The hub joins a gearmotor to a disc brush that cleaners must pull off and push on by hand, without tools.

All heights are measured down from the collar of the motor's shaft, which is level with the underside of the deck.
- Shaft: 20 mm with a 6 mm key, 27.5 mm long below the collar, tapped M6 in its end for a 23 mm washer.
- Brush: its top lies at 15 mm. It has a 44.4 mm centre hole, a flush steel ring out to 116 mm diameter, and three 13.4 mm holes on an 84 mm circle.

The brush weighs 1.4 kg and must hang on when the deck is lifted. Torque is 13 N m, 26 at peak, at 200 rpm. The hub sits in detergent and dirty water. Three per machine, 900 a year.

Holding and driving are separate jobs here. Three magnets pull on the brush's steel ring and carry its weight; three screw heads enter its holes and carry the torque. The cleaner only has to overcome the magnets.

The hub is turned from a slice of 6061 bar, which doesn't short-circuit the magnets as steel would, and is anodised against detergent. The keyway is broached.

- A 44 mm spigot with a 2 mm chamfer centres the brush in its 44.4 mm hole.
- The flange is 114 mm across and 8 mm thick. Its underside meets the brush's top, and 20.1 mm holes take magnets 20 × 8 flush.
- Between the magnets, on the same 84 mm circle, three M8 threads take the driving screws.

At peak each dog carries 26 / (3 × 0.042) = 206 N. The key presses the hub with 2,600 N over 23 × 2.5 mm, or 45 MPa, well below the alloy's yield.

The part in build123d (millimetres):

```python
"""Brush hub, on the shaft's axis. z points up from the floor; the shaft's collar, from which the brief measures down, lies at z = 60."""

from math import acos, cos, radians, sin, tan
from build123d import *

ADD = Mode.ADD
CUT = Mode.SUBTRACT
PLAN = Plane.XY
FACE = Plane.XZ
HERE = Location()


def polar(r, angle, centre=(0, 0)):
    return centre[0] + r * cos(radians(angle)), centre[1] + r * sin(radians(angle))


def ring(r, count, start=0, centre=(0, 0)):
    return [polar(r, start + k * 360 / count, centre) for k in range(count)]


def rect(u0, u1, v0, v1, r=0):
    return [(u0, v0, r), (u1, v0, r), (u1, v1, r), (u0, v1, r)]


HUB_Z, HUB_MAGNETS, HUB_DOGS = (32, 45, 53, 60), ring(42, 3, 60), ring(42, 3)


def rounded(points):
    """For each corner, the start, middle and end of its arc; a sharp corner has no middle."""
    turns = []
    for k, (here, r) in enumerate(points):
        if not r:
            turns.append((here, None, here))
            continue
        a, b = ((points[(k + step) % len(points)][0] - here).normalized() for step in (-1, 1))
        half = acos(a.dot(b)) / 2
        turns.append((here + a * (r / tan(half)), here + (a + b).normalized() * (r / sin(half) - r), here + b * (r / tan(half))))
    return turns


def anticlockwise(points):
    return points if sum(p[0] * q[1] - p[1] * q[0] for p, q in zip(points, [*points[1:], points[0]])) > 0 else points[::-1]


def trace(points, closed=False):
    """Straights and arcs through a list of corners."""
    turns, edges = rounded([(Vector(*p[:2]), p[2] if len(p) > 2 else 0) for p in points]), []
    for k, (start, middle, end) in enumerate(turns):
        if middle is not None:
            edges.append(Edge.make_three_point_arc(start, middle, end))
        ahead = turns[(k + 1) % len(turns)][0]
        if (closed or k < len(turns) - 1) and (ahead - end).length > 1e-5:
            edges.append(Edge.make_line(end, ahead))
    return Wire(edges)


def outline(points):
    """The sketch inside a list of corners."""
    return Face(trace(anticlockwise(points), closed=True))


def pad(plane, sketch, start, end, mode=ADD):
    """Extrudes a sketch, or a list of corners, between two offsets of a plane."""
    sketch = outline(sketch) if isinstance(sketch, list) else sketch
    extrude(plane.offset(start) * sketch, amount=end - start, dir=plane.z_dir, mode=mode)


def bosses(plane, spots, d, start, end, mode=ADD):
    """A pattern of round bosses between two offsets of a plane."""
    with Locations(*[plane.location * Pos(*p, (start + end) / 2) for p in spots]):
        Cylinder(d / 2, abs(end - start), mode=mode)


def holes(plane, spots, d, start, end):
    """A pattern of holes between two offsets of a plane."""
    bosses(plane, spots, d, start, end, CUT)


def turned(profile, place=HERE, mode=ADD):
    """Revolves corners (radius, z) about the z of a place."""
    revolve(place * (FACE * outline(profile)), Axis.Z.located(place), mode=mode)


HUB_KEYWAY = (6, 12.8)


def keyway(width, depth):
    return rect(0, depth, -width / 2, width / 2)


BRUSH_HUB = [(10.5, HUB_Z[0]), (20, HUB_Z[0]), (22, HUB_Z[0] + 2), (22, HUB_Z[1]), (57, HUB_Z[1]), (57, HUB_Z[2]), (22, HUB_Z[2]), (22, HUB_Z[3]), (10.5, HUB_Z[3]), (10, HUB_Z[3] - 0.5), (10, HUB_Z[0] + 0.5)]

with BuildPart() as hub:
    turned(BRUSH_HUB)
    pad(PLAN, keyway(*HUB_KEYWAY), HUB_Z[0], HUB_Z[3], CUT)
    holes(PLAN, HUB_MAGNETS, 20.1, *HUB_Z[1:3])
    holes(PLAN, HUB_DOGS, 8, *HUB_Z[1:3])

result = hub.part
```
